Rain must be kept out of a drone's battery bay, whose opening in the flat roof is 118 x 80 mm with 4 mm corner radii. The hatch above has a groove that starts 0.3 mm outside the opening's edge, is 3.4 mm wide and leaves 1.35 mm between its floor and the roof when the hatch is screwed down. Four screws stand 66 mm fore and aft of the opening's centre and 25 mm to each side; the seal stays on the hatch each time the battery is changed, and 120 are needed a year.

The hatch is opened at every battery change, so the seal must recover each time and need little force from four screws. Closed-cell foam does that and takes up no water.

I make it 2 mm thick. The 1.35 mm gap squeezes it by 0.65 mm, about a third: enough to follow a slightly uneven roof without bowing the hatch.

The band is 3 mm wide and starts 0.5 mm outside the opening, so it has 0.2 mm to each wall of the groove. Its outer edge lies 62.5 mm from the centre, inside the screws at 66 mm, so water that creeps down a screw stays outside the seal. It is one closed ring without a joint, with corners that follow the opening. Adhesive on one face holds it in the hatch. A laser cuts it from sheet without a die.

The model, in build123d:

```python
"""Hatch gasket, lying on z = 0. The centre of the battery bay's opening is at x = 6, y = 0."""

import math
from build123d import *

GASKET_T = 2
BATTERY = (116, 78, 38)
BATTERY_X = 6
X, Y, Z = (1, 0, 0), (0, 1, 0), (0, 0, 1)


def rectangle(x0, x1, y0, y1, r=0):
    return [(x0, y0, r), (x1, y0, r), (x1, y1, r), (x0, y1, r)]


def sketch(corners):
    """A face in XY through corners (x, y) or (x, y, radius)."""
    points, edges, runs = [Vector(*c[:2]) for c in corners], [], []
    for k, (c, p) in enumerate(zip(corners, points)):
        if len(c) < 3 or not c[2]:
            runs.append((p, p))
            continue
        a, b = (points[k - 1] - p).normalized(), (points[(k + 1) % len(points)] - p).normalized()
        half = math.acos(a.dot(b)) / 2
        runs.append((p + a * (c[2] / math.tan(half)), p + b * (c[2] / math.tan(half)), p + (a + b).normalized() * (c[2] / math.sin(half) - c[2])))
    for run, after in zip(runs, runs[1:] + runs[:1]):
        if len(run) == 3:
            edges.append(Edge.make_three_point_arc(run[0], run[2], run[1]))
        if (run[1] - after[0]).length > 1e-6:
            edges.append(Edge.make_line(run[1], after[0]))
    return Face(Wire(edges))


def across(axis, at):
    """The plane square to an axis: sketches on it are drawn in (y, z), (x, z) or (x, y)."""
    return {"x": Plane.YZ.offset(at), "y": Plane.XZ.offset(-at), "z": Plane.XY.offset(at)}[axis]


def prism(axis, shape, lo, hi, mode=Mode.ADD, at=Location()):
    """Extrudes a sketch, or a list of corners, from lo to hi along an axis."""
    face = sketch(shape) if isinstance(shape, list) else shape
    way = (at * Pos({"x": X, "y": Y, "z": Z}[axis])).position - at.position
    extrude(face.moved(at * across(axis, lo).location), amount=hi - lo, dir=way, mode=mode)


def round_hatchway(inner, outer):
    """A band round the battery's opening."""
    a, b = BATTERY[0] / 2 + 1, BATTERY[1] / 2 + 1
    small, large = (sketch(rectangle(BATTERY_X - a - d, BATTERY_X + a + d, -b - d, b + d, 4 + d)).outer_wire() for d in (inner, outer))
    return Face(large, [small])


with BuildPart() as gasket:
    prism("z", round_hatchway(0.5, 3.5), 0, GASKET_T)

result = gasket.part
```
